- Core of a pump motor's rotor: it carries six magnets and drives the shaft with up to 2.3 N m at 5,000 rpm.
- Lengths run from the shaft's shoulder toward its free end.
- Shaft: 14 mm, ending at 75.5 mm. Key: 5 × 5 × 25 mm, centred at 45 mm, its top 9 mm from the axis. A washer clamps the hub at 76 mm.
- Stator core: 31–76 mm.
- Magnets: 43.5 × 14 × 5 mm, flat underneath, every 60°, from 31 mm on. Crowns 18 mm from the axis, over 0.1 mm of glue. North and south alternate, and their flux must pass from one to the next underneath.
- A sleeve, 38 mm outside and 36.4 mm inside, slides over the magnets and needs a stop at 31 mm.
- Still parts around it: a 30 mm bore up to 6.5 mm, then one of 39 mm.
- It runs in vacuum, must stay clean there and must be balanced.
- 300 a year.

The magnets' flux has to close through the hub, so it is solid steel, C45. It is turned and reamed from bar, then the flats are milled and the keyway broached.

The flats lie 2 × (18 − 5 − 0.1) = 25.8 mm apart. At peak torque each magnet's bond sees 2,300 / 12.9 / 6 = 30 N on 14 × 43.5 mm, only 0.05 MPa.

The keyway lies under a corner of the hexagon, where at least 3.8 mm of steel remain. The key's side carries 2,300 / 7 = 329 N on 20 × 1.7 mm, about 10 MPa.

A nose 25 mm across spans the way from the shoulder to the stator and clears the 30 mm bore by 2.5 mm a side. Between nose and flats stands a collar, 38 mm across and 3 mm thick. It stops the sleeve, and it can be drilled for balance without touching the magnets. Nickel, 8 µm thick, keeps the steel from rusting into the vacuum.

The part in OpenSCAD (millimetres):

```openscad
// Magnet hub. Carries a magnet on each flat, and leads their flux from pole to pole.
// z = 0 is the collar's face that stops the sleeve, 31 mm from the shaft's shoulder; z runs toward the shaft's free end.
// SHOULDER_AT and STATOR_AT count from the end face of the pump's housing.

$fn = 96;
eps = 0.01;

SEAT_D = 14;
SHOULDER_AT = 40;
KEY_W = 5;
KEY_ROOF = SEAT_D / 2 + 2.3;
KEYWAY_R = 0.5;
STATOR_AT = 71;
STACK_L = 45;
POLES = 6;
HUB_FLATS = 25.8;
HUB_NOSE_D = 25;
HUB_COLLAR = 3;
HUB_FILLET_R = 1;
BOND_LINE = 0.1;
GLUE_LINE = 0.2;
MAGNET_T = 5;
SLEEVE_WALL = 0.8;
MAGNET_D = HUB_FLATS + 2 * (BOND_LINE + MAGNET_T);
MOTOR_ROTOR_D = MAGNET_D + 2 * (GLUE_LINE + SLEEVE_WALL);


module keyway(top) {
    translate([0, 0, -top - eps])
        linear_extrude(2 * (top + eps))
            translate([-KEY_W / 2, 0])
                offset(r = KEYWAY_R) offset(delta = -KEYWAY_R)
                    square([KEY_W, KEY_ROOF]);
}


// Its nose seats on the shaft's shoulder; the collar is drilled to balance the rotor.
module magnet_hub_blank() {
    r = SEAT_D / 2;
    nose = HUB_NOSE_D / 2;
    collar = MOTOR_ROTOR_D / 2;
    seat = HUB_FLATS / 2 / cos(180 / POLES) + 0.5;
    foot = SHOULDER_AT - STATOR_AT;

    rotate_extrude()
        polygon(concat(
            [[r, foot + 0.3], [r + 0.3, foot], [nose - 0.5, foot], [nose, foot + 0.5]],
            [for (a = [180 : -7.5 : 90])
                [nose + HUB_FILLET_R * (1 + cos(a)),
                 -HUB_COLLAR - HUB_FILLET_R * (1 - sin(a))]],
            [[collar - 0.5, -HUB_COLLAR], [collar, 0.5 - HUB_COLLAR], [collar, 0],
             [seat, 0], [seat, STACK_L], [r, STACK_L]]
        ));
}


difference() {
    magnet_hub_blank();
    linear_extrude(STACK_L + eps)
        difference() {
            circle(d = MAGNET_D);
            rotate(180 / POLES)
                circle(r = HUB_FLATS / 2 / cos(180 / POLES), $fn = POLES);
        }
    keyway(STACK_L);
}
```
